This part holds a hub motor's standing axle to the frame of an indoor robot, at the axle's inner end only. Datum: the axle's centre on the mounting face.

- Axle: M16 with two flats, drawn against the face by a nut from inboard. The motor's 12.5 mm round plug must pass through first.
- A separate 44 × 62 mm plate behind takes the flats. Two M5 screws from inboard hold it, 22 mm above and below the axle.
- Frame: two 25 mm square steel tubes end against the inboard side, centred 42 mm ahead of and behind the axle, from 10 to 35 mm above it.
- The motor's brake lever moves 2 mm outboard of the face, so at most 1 mm may stand out there.
- Loads: 450 N upward, 34 mm outboard of the face; 18 N m of motor torque.
- Needed: 20 a year.

The tubes are steel and the joint is welded, so the plate is S235, laser cut from 4.76 mm stock. It is 120 × 80 mm and sits 4 mm above the axle's centre. That leaves 5.5 mm beyond the tubes at the sides and 9 mm above them for the weld.

The wheel's load makes 450 × 34 = 15 N m, which twists the plate between axle and tubes. Half goes each way: 3 × 7,650 / (80 × 4.76²) = 13 N/mm² on average.

The centre hole is a plain 16.3 mm circle. It passes the plug and centres the axle, and leaves the flats to the separate plate. That plate's two screws share the torque as 18 / 0.044 = 410 N each. Their M5 threads are tapped right through the wheel plate, so there is no nut on the lever's side. They are drilled in a jig.

The part in FreeCAD (millimetres):

```python
"""Wheel plate."""

import FreeCAD as App
import Part
from FreeCAD import Vector

PLATE_5 = 4.76
AXLE_D = 16
WHEEL_PLATE = (120, 80)
TORQUE_SCREWS = [(0, 22), (0, -22)]


def drill(points, d, depth):
    """Round cutters that run along -z from the top face, with some overlap at both ends."""
    return [Part.makeCylinder(d / 2, depth + 2, Vector(x, y, -depth - 1)) for x, y in points]


WHEEL_PLATE_HOLES = drill(TORQUE_SCREWS, 5, PLATE_5)

length, width = WHEEL_PLATE
plate = Part.makeBox(length, width, PLATE_5, Vector(-length / 2, 4 - width / 2, -PLATE_5))
corners = [e for e in plate.Edges if abs(e.CenterOfMass.z + PLATE_5 / 2) < 0.01]
plate = plate.makeFillet(6, corners)

for hole in drill([(0, 0)], AXLE_D + 0.3, PLATE_5) + WHEEL_PLATE_HOLES:
    plate = plate.cut(hole)

result = plate
Part.show(result)
```
